Two of these carry the tail of a propeller-driven target aircraft behind its wing.

Datum: the front end, which seats on a shoulder inside a nylon socket. The socket's bore is 55.3 mm and 254 mm deep. A 12 mm stainless steel pin crosses socket and boom horizontally, 233 mm behind the datum. It locks them together, and the catapult pushes on it with 1,050 N. The fin sits on top in a saddle made for 55 mm, with two 14 mm pegs pointing down, 415 and 515 mm behind the datum. Tail wiring enters at the front, through a 6 mm plywood bulkhead that is glued into the bore and shuts it, and leaves up through the rear peg, which is hollow. A turned plug with a 52.8 mm spigot closes the rear end, which should lie 590 to 640 mm behind the datum.

Loads: 60 N up or down from the tailplane, about 320 mm behind the socket's mouth, and 120 N of tail inertia on the pin. It lands in the sea. 120 a year.

Socket and saddle ask for 55 mm outside, and the wiring asks for a hollow part. Drawn 6061-T6 tube is both, so the work is one square cut at each end and a few holes drilled in a jig.

A 1 mm wall fits the plug's spigot, with a 53 mm bore. At the socket's mouth, 60 × 320 = 19 N m acts on 2,250 mm³: under 9 MPa. On the pin, 120 N spread over two walls is 5 MPa. The boom stands on the socket's shoulder, so it may take the catapult's push as well: all 1,050 N would be 44 MPa, still far below the 240 MPa at which 6061-T6 yields. The large diameter makes the thin wall stiff, and the tube weighs about 280 g.

It is 611 mm long, so nearly 100 mm of tube supports the fin behind its last peg. The pin's holes are 12.2 mm and lie at the sides, where up-and-down bending is least. The peg holes, 14.25 mm, go through the top wall only, and the underside stays whole below them.

Sea water gets in round the pin and through the hollow peg. Without a drain the tube could keep 1.3 litres: up to 1.3 kg far behind the wing, enough to upset the aircraft's balance at its next launch. So a 6 mm drain hole goes through the underside, 590 mm behind the datum, just ahead of the plug's spigot. With the nose raised, the water runs out there. The hole is 21 mm from the tube's rear end, where hardly any bending is left.

Paint protects it from the sea, except in the pin's holes, where the stainless pin rubs it off and salt water then eats the aluminium. So the pin goes in with grease, and the boom is rinsed inside and out with fresh water after each landing.

The part in FreeCAD (millimetres):

```python
"""Boom. x runs forward along its axis and z up; the datum, its front end, lies at x = -1545."""

import FreeCAD as App
import Part
from FreeCAD import Vector

BOOM_D = 55
BOOM_WALL = 1
BOOM_X = (-2156, -1545)
LAUNCH_PIN_X, LAUNCH_PIN_D = -1778, 12
FIN_PEGS_X = (-1960, -2060)
FIN_PEG_D = 14
DRAIN_X, DRAIN_D = -2135, 6  # just ahead of the plug's spigot

X = Vector(1, 0, 0)
Y = Vector(0, 1, 0)

start = Vector(BOOM_X[0], 0, 0)
length = BOOM_X[1] - BOOM_X[0]
boom = Part.makeCylinder(BOOM_D / 2, length, start, X)
boom = boom.cut(Part.makeCylinder(BOOM_D / 2 - BOOM_WALL, length, start, X))

boom = boom.cut(
    Part.makeCylinder(LAUNCH_PIN_D / 2 + 0.1, 2 * BOOM_D, Vector(LAUNCH_PIN_X, -BOOM_D, 0), Y)
)
for x in FIN_PEGS_X:
    boom = boom.cut(Part.makeCylinder(FIN_PEG_D / 2 + 0.125, BOOM_D, Vector(x, 0, 0)))
# drain, through the underside only
boom = boom.cut(Part.makeCylinder(DRAIN_D / 2, 20, Vector(DRAIN_X, 0, -BOOM_D / 2 - 10)))

result = boom
Part.show(result)
```
